Behind this door are a module's controller, relays and power supply. Datum: the centre of its opening, on the module's side face; x runs away from the hinge, y up, in mm.

- The opening is 661.6 x 475.8, and the door lies flush in it.
- Hinge pins stand at x = -329.3, 3.2 in front of the face. The hinge's door leaf lies against the door's edge at x = -327.8 and reaches 11.8 inward.
- The door swings 60 degrees. Opened, it must lift 15 to come off its pins.
- A flush paddle latch is centred at (258, 0). Its body is 108 x 82 and its face 128 x 102. The bolt runs 18 behind the module's face.
- Part of the controller must be visible at (28, 142). A pane, 226 x 134, is bonded behind the door there.

The box needs air, but nothing may drop in. We build 48 a year and buy no special dies.

The door is a shallow tray of DC01 sheet, 1.52 mm thick and 655.6 x 469.8 mm, which leaves 3 mm all round. Its holes and louvres are made on the turret press, so 48 a year need no die of their own. It is then bent and powder coated.

Flanges 12.7 mm deep stiffen it. The one at the hinge is deep enough for the hinge leaf, and the latch bolt still passes 5.3 mm behind the other. At the top hinge corner the flange is cut away over 15 mm, so that the open door can rise off its pins without striking the frame.

A window of 202 x 110 mm looks onto part of the controller and leaves a 12 mm border for bonding the pane. The latch's cut-out is 109 x 83 mm. At 108 x 82 mm, the very size of the latch's body, it would have no play, and a powder coat of 0.1 mm on each edge would make it 0.2 mm too tight. The latch's face still laps the sheet by 9.5 mm.

Ten louvres below the middle let air through. They open downward, so falling drips and screws stay out. The face has no spare holes: even a 5 mm one, left open, would let in water that runs down the door.

CAD program (CadQuery, mm):

```python
"""Box door."""

import cadquery as cq

SHEET = 1.52
DECK_T = 3.04
CORNER_GAP = 0.4
TUBE_S = 25.4
TUBE_L = 50.8
TAPER_X = 1068
DECK_Z = 940
REAR_POST_X = 1803
PANEL_DEPTH = 12.7
PANEL_GAP = 3
RIGHT_RAIL_Z = 337
BOX_RIM = 24
BOX_DOOR_LIFT = 15
BOX_WINDOW, BOX_LATCH = (28, 142, 202, 110), (258, 0, 128, 102)  # middle and size, on the door
LOUVRE_X, LOUVRE_Y, LOUVRE_L, LOUVRE_W, LOUVRE_H = (-72, 68), (-46, -76, -106, -136, -166), 96, 14, 5
RAIL_Z = DECK_Z - DECK_T - TUBE_L
BAY_X = (TAPER_X + TUBE_S, REAR_POST_X)
BAY_W = BAY_X[1] - BAY_X[0]
BOX_H = RAIL_Z - RIGHT_RAIL_Z - TUBE_S
BOX_DOOR = (BAY_W - 2 * BOX_RIM - 2 * PANEL_GAP, BOX_H - 2 * BOX_RIM - 2 * PANEL_GAP)


def flange(length, width, depth, t=SHEET, relief=CORNER_GAP):
    """The flange folded down from the -y edge of a sheet, bent at an inside radius of one thickness; its ends are relieved."""
    y = -width / 2
    bend = (
        cq.Workplane("YZ")
        .moveTo(y + 3 * t, 0)
        .lineTo(y + 2 * t, 0)
        .tangentArcPoint((-2 * t, -2 * t))
        .lineTo(y, -depth)
        .lineTo(y + t, -depth)
        .lineTo(y + t, -2 * t)
        .tangentArcPoint((t, t))
        .lineTo(y + 3 * t, -t)
        .close()
        .extrude(length / 2 - 2 * t - relief, both=True)
    )
    skirt = cq.Workplane("XY", origin=(0, y, -depth)).box(
        length - 2 * t - 2 * relief, t, depth - 3 * t, centered=(True, False, False)
    )
    return bend.union(skirt)


w, h = BOX_DOOR

# A sheet with its outer face on z = 0 and a flange folded down from each edge
part = cq.Workplane("XY").rect(w - 4 * SHEET, h - 4 * SHEET).extrude(-SHEET)
for angle, length, width in ((0, w, h), (90, h, w), (180, w, h), (270, h, w)):
    part = part.union(flange(length, width, PANEL_DEPTH).rotate((0, 0, 0), (0, 0, 1), angle))

window = (
    cq.Workplane("XY", origin=(BOX_WINDOW[0], BOX_WINDOW[1], -SHEET))
    .box(BOX_WINDOW[2], BOX_WINDOW[3], SHEET, centered=(True, True, False))
    .edges("|Z")
    .fillet(3)
)
latch = (
    cq.Workplane("XY", origin=(BOX_LATCH[0], BOX_LATCH[1], 0))
    .rect(BOX_LATCH[2] - 19, BOX_LATCH[3] - 19)  # 1 over the latch's body, for play and powder coat
    .extrude(-SHEET)
)
lift = cq.Workplane("XY", origin=(-w / 2, h / 2 - BOX_DOOR_LIFT, -PANEL_DEPTH)).box(
    8, BOX_DOOR_LIFT, PANEL_DEPTH - 3 * SHEET, centered=False
)
part = part.cut(window).cut(latch)
part = part.cut(lift)  # so that the open door lifts off

# louvres, open downward
louvre = (
    cq.Workplane("XY")
    .rect(LOUVRE_L, LOUVRE_W)
    .workplane(offset=LOUVRE_H)
    .center(0, 0.1 - LOUVRE_W / 2)
    .rect(LOUVRE_L - 2 * LOUVRE_H, 0.2)
    .loft(combine=True)
)
louvres = (
    cq.Workplane("XY")
    .pushPoints([(x, y) for x in LOUVRE_X for y in LOUVRE_Y])
    .eachpoint(lambda loc: louvre.val().moved(loc))
)
part = part.union(louvres).cut(louvres.translate((0, 0, -SHEET)))

for y in LOUVRE_Y:  # the lips' sheared edges
    lip = y - LOUVRE_W / 2
    part = part.cut(
        cq.Workplane("YZ")
        .polyline([(lip, LOUVRE_H - 0.9), (lip + 0.4, LOUVRE_H + 0.1), (lip, LOUVRE_H + 0.1)])
        .close()
        .extrude(w / 2, both=True)
    )

result = part
```
